The end block closes one end of a belt-driven linear axis and carries its pulley. We need 100 a year. Heights count from the base, y from the middle.

- Pulley axis: height 36 mm, across the travel. Two 30 x 47 x 9 bearings, inner sides 32 mm apart; 45 mm rims between them.
- Belt: 25 mm wide, 5 mm pitch, on a pulley of 26 teeth, both runs leaving toward the profile, up to 900 N each at rest. At 19.5 Nm one run pulls about 940 N more than the other.
- Profile end: 60 x 60 mm, with M5 threads at y ±24, height 7, and 4 mm dowels at y ±26, height 24.
- Both side faces, 80 mm apart: 47 mm bore and four M6 on a 42 mm square for a drive module passing 19.5 Nm, or a snap-in cover with a 47.7 mm bead behind a 7.5 mm deep edge.
- Two 8 mm push-in buffers at y ±20, height 53, standing 5 mm proud.

Keep it within 65 mm along the travel. Dry indoor use.

Both bearings must line up, so one 47 mm bore runs right through a block milled from 6061. Both seats and their circlip grooves are cut in the same set-up. At 100 a year a casting would not repay its tooling.

The block is 59 x 80 x 63 mm. A window 29 mm wide lets the belt in from the profile's side. Its edges lie 14.5 mm from the middle and the bearings begin at 16 mm, so the seats stay whole.

The belt pulls the block against the profile, so two M5 screws are enough. They pass under the bore with 2.75 mm of metal between, or 1.6 mm at the circlip grooves, and their heads are sunk 5.3 mm into the outer face. The dowels fix the position.

The M6 threads are 10 mm deep and stay 2 mm from the outer face. A second groove in each bore mouth catches the cover's bead. The buffers press into 7.5 mm holes, 5 mm deep. Black anodising finishes it.

The part in build123d (millimetres):

```python
"""End block."""

from build123d import *

PITCH = {3: 0.5, 4: 0.7, 5: 0.8, 6: 1, 8: 1.25, 10: 1}  # M10 is a fine thread
CORE = {3: 2.5, 4: 3.3, 5: 4.2, 6: 5, 8: 6.8, 10: 9}
CLEAR = {3: 3.4, 4: 4.5, 5: 5.5, 6: 6.6, 8: 9}
SINK = {4: 7.5, 5: 9.5, 6: 11, 8: 14}  # counterbores for ISO 4762 heads
RUN_OUT = 2.5  # pitches of core hole below a blind thread
EDGE = 0.5  # lead-in and edge chamfer
DOWEL_D = 4
DOWEL_DEEP = 6.5
BLOCK_L, BLOCK_W, BLOCK_H = 59, 80, 63
BLOCK_EDGE = 1
PULLEY_X, PULLEY_Z = 26, 36  # from the block's outer face and from the base
BLOCK_BORE = 47
FACE_HOLES, FACE_THREAD = 42, 10  # four M6 on a square
END_SCREW_Y = 24
END_SCREW_Z = 7
END_SINK = 5.3
END_DOWEL_Y, END_DOWEL_Z = 26, 24
WINDOW_W, WINDOW_H, WINDOW_DEEP, WINDOW_R = 29, 46.6, 31, 4.2  # the belt's way into the block
CLIP_GROOVE = 49.5
CLIP_SLOT = 1.85
BUFFER_SEAT = 5
BUFFER_HOLE = 7.5
BUFFER_Y, BUFFER_Z = 20, 53
LID_GROOVE = 48
LID_CATCH = 7.5
PULLEY_SPAN = 32
PULLEY_BEARING = (30, BLOCK_BORE, 9)  # 61906
PULLEY_END = PULLEY_SPAN / 2 + PULLEY_BEARING[2]
SIDES = (-1, 1)
DOWN = (Align.CENTER, Align.CENTER, Align.MAX)
FACE_PATTERN = [(a * FACE_HOLES / 2, b * FACE_HOLES / 2) for a in SIDES for b in SIDES]


def blind(d, depth):
    """Cuts a flat-bottomed hole down from each current location."""
    Cylinder(d / 2, depth, align=DOWN, mode=Mode.SUBTRACT)


def core_depth(size, depth):
    return round(depth + RUN_OUT * PITCH[size], 1)


def tapped(size, depth):
    """Cuts a blind thread with its core hole down from each current location."""
    blind(size, depth)
    blind(CORE[size], core_depth(size, depth))


def mouth(d, size=EDGE):
    """Cuts the lead-in chamfer of a bore at each current location."""
    Cone(d / 2, d / 2 + size, size, align=DOWN, mode=Mode.SUBTRACT)


def span(x0, x1, y0, y1, mode=Mode.ADD):
    """A rectangle between limits in the current sketch."""
    Polygon((x0, y0), (x1, y0), (x1, y1), (x0, y1), align=None, mode=mode)


def block_outline():
    with BuildSketch() as outline:
        span(0, BLOCK_L, 0, BLOCK_H)
        chamfer(outline.vertices(), BLOCK_EDGE)
    return outline.sketch


def block_window():
    with BuildSketch() as window:
        with Locations((0, PULLEY_Z)):
            RectangleRounded(WINDOW_W, WINDOW_H, WINDOW_R)
    return window.sketch


with BuildPart() as block:
    extrude(Plane.XZ * block_outline(), amount=BLOCK_W / 2, both=True)
    sides = block.faces().sort_by(Axis.Y)
    chamfer(sides[0].edges() + sides[-1].edges(), EDGE)
    for side in SIDES:  # flange faces: bore 47, four M6 on a 42 square
        with Locations(Plane((PULLEY_X, side * BLOCK_W / 2, PULLEY_Z), (1, 0, 0), (0, side, 0))):
            blind(BLOCK_BORE, BLOCK_W / 2)
            mouth(BLOCK_BORE)
            with Locations((0, 0, PULLEY_END + CLIP_SLOT - BLOCK_W / 2)):
                blind(CLIP_GROOVE, CLIP_SLOT)
            with Locations((0, 0, -LID_CATCH)):
                blind(LID_GROOVE, CLIP_SLOT)
            with Locations(*FACE_PATTERN):
                tapped(6, FACE_THREAD)
    extrude(Plane.YZ.offset(BLOCK_L) * block_window(), amount=-WINDOW_DEEP, mode=Mode.SUBTRACT)
    with Locations(Plane.YZ.offset(BLOCK_L)):
        with Locations(*[(side * END_DOWEL_Y, END_DOWEL_Z) for side in SIDES]):
            blind(DOWEL_D, DOWEL_DEEP)
        with Locations(*[(side * BUFFER_Y, BUFFER_Z) for side in SIDES]):
            blind(BUFFER_HOLE, BUFFER_SEAT)
    with Locations(Plane((0, 0, 0), (0, -1, 0), (-1, 0, 0))):
        with Locations(*[(side * END_SCREW_Y, END_SCREW_Z) for side in SIDES]):
            blind(CLEAR[5], BLOCK_L)
            blind(SINK[5], END_SINK)

result = block.part
```
